Under the rolling table of a foam cutter, this part joins a table beam to the two rollers that run on the bed beside it. Measured from the beam's underside and centre line, a 40 mm round spacer for the carrying roller meets it 82 down, and a block 30 high for the side roller meets it 172 down; both bear on a plane 25 inboard of the centre line and have an M10 thread facing outward. The beam is a 50 × 50 slotted profile, cross-drilled for an M10 screw from above. The carrying roller pushes up with 1,060 N, 95 inboard of the centre line, in foam dust, and we need 144 a year.

The load is small but stands off to one side: 1,060 × 95 = 101 N m at the joint with the beam. A full 50 × 50 end face answers that, since over a width of 50 it takes 6 × 101 / 0.05 = 12 kN of clamping to keep the joint shut, and one M10 screw gives 15 kN at 30 N m. So I use a length of 50 × 50 slotted 6063 profile, sawn to 187. It ends flush with the bottom of the side roller's block.

The top of its core is tapped M10, 30 deep, for the screw through the beam. Two 11 mm holes cross it, 15 and 105 above the foot, for the roller screws. On the outer side each hole opens to 17 through the slot's lips, so the screw head sinks in and bears on the slot's floor. It is tumbled at the end, because its lower end stays open.

CAD program (build123d, mm):

```python
"""Hanger. Its foot lies on z = 0 and the beam's underside on z = 187; x points outward from the middle of the section."""

from collections import namedtuple
from build123d import *

X, Y, Z = Vector(1, 0, 0), Vector(0, 1, 0), Vector(0, 0, 1)
SIDES = (-1, 1)
PROFILE = 50
HALF = PROFILE / 2
PROFILE_EDGE = 2
SLOT = 10
SLOT_LIP = 4.5
SLOT_INSIDE = 20.2
SLOT_DEPTH = 13.5
SLOT_FLOOR = 17.4
CORE = 8.5  # takes an M10 tap
CORE_THREAD = 30
VOID = 9.6
VOID_PITCH = 34.8
HEAD_WAY = 17  # lets a screw's head through the lips onto the slot's floor
PLATE = 10
EDGE_BREAK = 0.3  # on cut edges that a hand meets
PITCH = {3: 0.5, 4: 0.7, 5: 0.8, 6: 1, 8: 1.25, 10: 1.5, 12: 1.75}
TAP_DRILL = {3: 2.5, 4: 3.3, 5: 4.2, 6: 5, 8: 6.8, 10: 8.5, 12: 10.2}
CLEAR = {3: 3.4, 4: 4.5, 5: 5.5, 6: 6.6, 8: 9, 10: 11, 12: 13}
POINT = 0.3  # length of a drill's point, in diameters
FOOT = 20  # from the floor to a leg's end
ROLLER = 40
BED_X = 410  # middle of a stringer
BED_TOP = 350
BED_LOW_Z = 145
BED_PITCH = 1135
BED_FRAMES = [-890 + k * BED_PITCH for k in range(8)]
BED_SPLICE = BED_FRAMES[4]
BED_INSIDE = 2 * BED_X - PROFILE
TABLE_TOP = 520
PLYWOOD = 18
PANEL_ENDS = (0, 1160, 3500, 6000)
TABLE_X = 505  # middle of a beam
TABLE_Z = TABLE_TOP - PLYWOOD - HALF
BEAM_INSET = 20
CROSS_Y = [190, *[575 + 585 * k for k in range(9)], 5510]
HANGER_Y = [125 + 1090 * k for k in range(6)]
HANGER_FOOT = 265
TOP_ROLLER_Z = BED_TOP + ROLLER / 2
SIDE_BLOCK = (60, 30)  # length, height
SIDE_BLOCK_Z = HANGER_FOOT + SIDE_BLOCK[1] / 2
BELT_X = 360
IDLER_Y = -1010  # the left idler
END_BLOCK = (120, 80)  # length, height
TAKE_UP = 25  # a belt needs 8 for its 450 N of preload
GEARBOX_FOOT = 60  # NMRV050
SHAFT_Y = BED_FRAMES[-1] + HALF + PLATE + GEARBOX_FOOT
TOWER_X = 910
TOWER_DEPTH = 450
TOWER_TOP = 2830
POST_U = 130
TOWER_WIDTH = 2 * POST_U + PROFILE
MOTOR_RUNG_Z = 410
BRAKE_RUNG_Z = 1960
FACE_RUNGS = (125, MOTOR_RUNG_Z, BRAKE_RUNG_Z)
BACK_RUNGS = (125, 1880)
SIDE_RUNGS = (160, 1000, 1905)
TOP_RUNGS = (PROFILE, TOWER_DEPTH - PROFILE)
OUTRIGGER = 390
OUTRIGGER_Z = 60
CLEAR_WIDTH = 2 * TOWER_X - TOWER_WIDTH
UPRIGHT_Z = (510, 1975)
ROLLER_PLATE_Z = (620, 1385)
ROLLER_PLATE_SCREWS = (-45, -10)
WHEEL_PLATE_SCREWS = 50
WHEEL_Z = (675, 1620)
Drilling = namedtuple("Drilling", "at along d depth tap thread blind sink fine_pitch", defaults=(0,))


def drilled(d, mouths, depth, along=-Z, blind=False, sink=0):
    return [Drilling(Vector(at), along, d, depth, 0, 0, blind, sink) for at in mouths]


def tapped(size, mouths, depth, along=-Z, blind=False):
    return [Drilling(Vector(at), along, TAP_DRILL[size], depth + blind * 3 * PITCH[size], size, depth, blind, 0) for at in mouths]


def rod(d, z0, z1, mode=Mode.ADD):
    """A cylinder along z in the part that is being built."""
    with Locations((0, 0, (z0 + z1) / 2)):
        Cylinder(d / 2, abs(z1 - z0), mode=mode)


def drill(holes):
    """Cuts a list of holes into the part that is being built. Threads are drawn at their major diameter."""
    for hole in holes:
        with Locations(Plane(hole.at, z_dir=hole.along)):
            rod(hole.d, 0, hole.depth, Mode.SUBTRACT)
            if hole.tap:
                rod(hole.tap, 0, hole.thread, Mode.SUBTRACT)
            if hole.sink:
                Cone(hole.sink / 2, 0, hole.sink / 2, align=(Align.CENTER, Align.CENTER, Align.MIN), mode=Mode.SUBTRACT)
            if hole.blind:
                with Locations((0, 0, hole.depth)):
                    Cone(hole.d / 2, 0, POINT * hole.d, align=(Align.CENTER, Align.CENTER, Align.MIN), mode=Mode.SUBTRACT)


def profile_outline():
    lip, floor, bevel = HALF - SLOT_LIP, HALF - SLOT_DEPTH, (SLOT_INSIDE - SLOT_FLOOR) / 2
    half = [(floor, SLOT_FLOOR / 2), (floor + bevel, SLOT_INSIDE / 2), (lip, SLOT_INSIDE / 2), (lip, SLOT / 2), (HALF, SLOT / 2), (HALF, HALF - PROFILE_EDGE)]
    side, outline = [(x, -y) for x, y in half[::-1]] + half, []
    for _ in range(4):
        outline += side
        side = [(-y, x) for x, y in side]
    return outline


Cut = namedtuple("Cut", "length ends screws bare", defaults=((), (), ()))


def post_cut(cross_rungs, hand, outrigger):
    screws = [(z - FOOT, X, 10) for z in cross_rungs] + [(z - FOOT, Y * hand, 10) for z in SIDE_RUNGS]
    return Cut(TOWER_TOP - PROFILE - FOOT, (0, 1), screws + [(OUTRIGGER_Z - FOOT, Y * -hand, 10)] * outrigger, bare=(0, 1))


def beam_cut(side):
    screws = [(y - BEAM_INSET, X, 10) for y in HANGER_Y] + [(y - BEAM_INSET, Y * side, 10) for y in CROSS_Y]
    return Cut(PANEL_ENDS[-1] - 2 * BEAM_INSET, (), screws)


def top_rail_cut():
    return Cut(TOWER_DEPTH, (), [(v, X, 10) for v in (HALF, TOWER_DEPTH - HALF)] + [(v, Y, 10) for v in TOP_RUNGS], bare=(0, 1))


def upright_cut(upper_heads):
    screws = [(z + rise, X) for z in ROLLER_PLATE_Z for rise in ROLLER_PLATE_SCREWS]
    screws += [(z + k * WHEEL_PLATE_SCREWS / 2, heads) for z, heads in zip(WHEEL_Z, (-X, upper_heads)) for k in SIDES]
    return Cut(UPRIGHT_Z[1] - UPRIGHT_Z[0], (), [(z - UPRIGHT_Z[0], heads, 8) for z, heads in screws], bare=(0, 1))


FLOOR_TIE = 2 * TOWER_X + TOWER_WIDTH
POST_X = [side * TOWER_X + u for side in SIDES for u in (-POST_U, POST_U)]
BED_ENDS = (IDLER_Y - END_BLOCK[0] / 2 - TAKE_UP, SHAFT_Y + END_BLOCK[0] / 2)
CUTS = {
    "near_stringer": Cut(BED_SPLICE - BED_ENDS[0], (0,)),
    "far_stringer": Cut(BED_ENDS[1] - BED_SPLICE),
    "lower_stringer": Cut(BED_PITCH - PROFILE),
    "centre_member": Cut(BED_PITCH - PROFILE, (0, 1)),
    "leg": Cut(BED_TOP - PROFILE - FOOT, (0,), [(BED_LOW_Z - FOOT, X, 10)], bare=(0,)),
    "upper_cross_member": Cut(BED_INSIDE, (), [(BED_INSIDE / 2, X, 10)], bare=(0, 1)),
    "lower_cross_member": Cut(BED_INSIDE, (0, 1)),
    "left_table_beam": beam_cut(-1),
    "right_table_beam": beam_cut(1),
    "table_cross_member": Cut(2 * TABLE_X - PROFILE, (0, 1)),
    "clamp_cross_member": Cut(2 * TABLE_X - PROFILE, (0, 1), [(TABLE_X - HALF + side * BELT_X, X, 10) for side in SIDES]),
    "hanger": Cut(TABLE_Z - HALF - HANGER_FOOT, (1,), [(z - HANGER_FOOT, X, 10) for z in (SIDE_BLOCK_Z, TOP_ROLLER_Z)]),
    "face_post": post_cut(FACE_RUNGS, 1, True),
    "mirrored_face_post": post_cut(FACE_RUNGS, -1, True),
    "back_post": post_cut(BACK_RUNGS, 1, False),
    "mirrored_back_post": post_cut(BACK_RUNGS, -1, False),
    "cross_rung": Cut(2 * POST_U - PROFILE, (0, 1)),
    "side_rung": Cut(TOWER_DEPTH - 2 * PROFILE, (0, 1)),
    "top_rail": top_rail_cut(),
    "outrigger": Cut(OUTRIGGER, (0,)),
    "floor_tie": Cut(FLOOR_TIE, (), [(FLOOR_TIE / 2 + x, X, 8) for x in POST_X]),
    "cross_tie": Cut(CLEAR_WIDTH),
    "left_upright": upright_cut(X),
    "right_upright": upright_cut(-X),
}


def profile_holes(cut):
    holes = []
    for z, side, size in cut.screws:
        mouth = [side * HALF + Z * z]
        holes += drilled(CLEAR[size], mouth, PROFILE, -side) + drilled(HEAD_WAY, mouth, SLOT_LIP, -side)
    for end in cut.ends:
        holes += tapped(10, [(0, 0, end * cut.length)], CORE_THREAD, -Z if end else Z)
    return holes


name = "hanger"

with BuildPart() as bar:
    with BuildSketch():
        Polygon(*profile_outline(), align=None)
        Circle(CORE / 2, mode=Mode.SUBTRACT)
        with GridLocations(VOID_PITCH, VOID_PITCH, 2, 2):
            Rectangle(VOID, VOID, mode=Mode.SUBTRACT)
    extrude(amount=CUTS[name].length)
    for end in CUTS[name].bare:
        chamfer(bar.faces().sort_by(Axis.Z)[-end].edges(), EDGE_BREAK)
    drill(profile_holes(CUTS[name]))

result = bar.part
```
